A safety scanner sits in the nose of a driverless truck and needs a guard against knocks round its upper half. Take distances forward from the skirt's flat front, which is 184 mm wide, and heights from the floor. The scanner's body is 102 mm in diameter, centred 9 mm ahead of the skirt, and reaches up to 225 mm. It must see out freely between 86 and 133 mm, across the whole front. Its display, 26 wide and 30 high, faces forward, centred at 172 mm, and must stay readable. A flat lid closes the guard from 231 mm up. The guard may stand out by 75 mm at most. One per truck, 60 a year, used indoors.

The guard begins at 133 mm, where the scanner's view ends, and rises 98 mm to the lid. A smooth curve sheds knocks and leaves no corner to catch, so it is a 3 mm S235 strip, laser-cut and then rolled to a 100 mm outside radius over 120°.

The arc's centre lies 34 mm behind the skirt's front. The guard therefore stands out by 66 mm and clears the scanner's nose by 3 mm. Short straight ends run on to the skirt and meet it at an angle: the inner edge touches and the outer edge stands 1.5 mm off, which makes a groove for the weld.

The display shows through a notch 61 mm high and about 48 mm wide, cut up from the lower edge. It reaches 194 mm, 7 mm above the display. Above it 37 mm of strip remain and hold the two halves together.

CAD program (build123d, mm):

```python
"""Guard top. The origin is the arc's centre, 34 behind the skirt's front, at the guard's lower edge, 133 above the floor; -y is forward, z up.
GUARD_Y and GUARD_FLAT are places on the truck, whose y starts 30 behind the skirt's front; GUARD_TOP and SLIT are heights from the floor."""

import math
from build123d import *

T3 = 3.04
GUARD_R, GUARD_Y, GUARD_FLAT, GUARD_TOP, SLIT = 100, 4, (92, -30), 234, (86, 133)
CUT = Mode.SUBTRACT


def tan(degrees):
    return math.tan(math.radians(degrees))


def polar(radius, degrees):
    return radius * math.cos(math.radians(degrees)), radius * math.sin(math.radians(degrees))


def outline(corners, radius=0, mode=Mode.ADD):
    area = sum(a[0] * b[1] - a[1] * b[0] for a, b in zip(corners, [*corners[1:], corners[0]]))
    face = Face(Wire.make_polygon(corners if area > 0 else corners[::-1]))
    add(face.fillet_2d(radius, face.vertices()) if radius else face, mode=mode)


def fold(thick, outer, base, *flanges):
    """Adds folded sheet. base: corners of the flat that stays, on the side that looks toward outer.
    Each flange: its inside radius and its corners, the first two on an edge of an earlier face."""
    faces = [[Vector(p) for p in corners] for corners in (base, *(corners for _, corners in flanges))]

    def winding(face):
        return sum((a.cross(b) for a, b in zip(face, face[1:] + face[:1])), Vector()).normalized()

    def edge(k, i):
        start, way = faces[k][i], (faces[k][(i + 1) % len(faces[k])] - faces[k][i]).normalized()
        return start, way, winding(faces[k]).cross(way)

    def carries(k, i, points):
        start, way, _ = edge(k, i)
        return all((p - start).cross(way).length < 1e-4 for p in points)

    normals = [winding(faces[0]) * math.copysign(1, winding(faces[0]).dot(Vector(outer)))]
    setbacks, bends = {}, []
    for k, (radius, _) in enumerate(flanges, 1):
        parent, i = next((j, i) for j in range(k) for i in range(len(faces[j])) if carries(j, i, faces[k][:2]))
        out, onward = -edge(parent, i)[2], edge(k, 0)[2]
        axis, angle = out.cross(onward).normalized(), out.get_angle(onward)
        convex = onward.dot(normals[parent]) < 0
        normals.append(normals[parent].rotate(Axis((0, 0, 0), axis), angle))
        setbacks[parent, i] = setbacks[k, 0] = (radius + thick * convex) * tan(angle / 2)
        bends.append((parent, i, k, axis, angle, -radius - thick if convex else radius))

    def corner(k, i):
        before = (i - 1) % len(faces[k])
        (_, way, inward), (start, _, other) = edge(k, before), edge(k, i)
        point = start + inward * setbacks.get((k, before), 0)
        return point + way * ((setbacks.get((k, i), 0) - (point - start).dot(other)) / way.dot(other))

    solids = [Solid.extrude(Face(Wire.make_polygon([corner(k, i) for i in range(len(face))])), normals[k] * -thick) for k, face in enumerate(faces)]
    for parent, i, k, axis, angle, offset in bends:
        reach = []
        for j, e in ((parent, i), (k, 0)):
            count, way = len(faces[j]), edge(j, e)[1]
            relief = [thick * ((j, n % count) in setbacks) for n in (e - 1, e + 1)]
            reach.append(sorted(p.dot(axis) for p in (corner(j, e) + way * relief[0], corner(j, (e + 1) % count) - way * relief[1])))
        start = corner(parent, i)
        a, b = (start + axis * (s - start.dot(axis)) for s in (max(r[0] for r in reach), min(r[1] for r in reach)))
        deep = normals[parent] * -thick
        solids.append(Solid.revolve(Face(Wire.make_polygon([a, b, b + deep, a + deep])), angle, Axis(a + normals[parent] * offset, axis)))
    add(solids[0].fuse(*solids[1:], tol=1e-5).solids())


def fold_path(thick, radius, path, z0, z1, outer):
    """Adds sheet that is folded along a path in plan, from z0 to z1; outer is seen from its first stretch."""
    faces = [[(*a, z0), (*a, z1), (*b, z1), (*b, z0)] for a, b in zip(path, path[1:])]
    fold(thick, outer, faces[0], *((radius, face) for face in faces[1:]))


def guard_ring(high):
    """An arc of 120 degrees with short straight ends, which meet the skirt."""
    tangent = polar(GUARD_R, -30)
    run = (GUARD_FLAT[1] - GUARD_Y - tangent[1] - T3 / 2) / math.sin(math.radians(60))
    end = (tangent[0] + polar(run, 60)[0], tangent[1] + polar(run, 60)[1])
    fold_path(T3, GUARD_R - T3, [end, (0, -2 * GUARD_R), (-end[0], end[1])], 0, high, (1, -1, 0))


with BuildPart() as guard:
    guard_ring(GUARD_TOP - T3 - SLIT[1])
    with BuildSketch():  # window for the scanner's display
        outline([(0, 0), polar(2 * GUARD_R, -104), polar(2 * GUARD_R, -76)])
    extrude(amount=61, mode=CUT)

result = guard.part
```
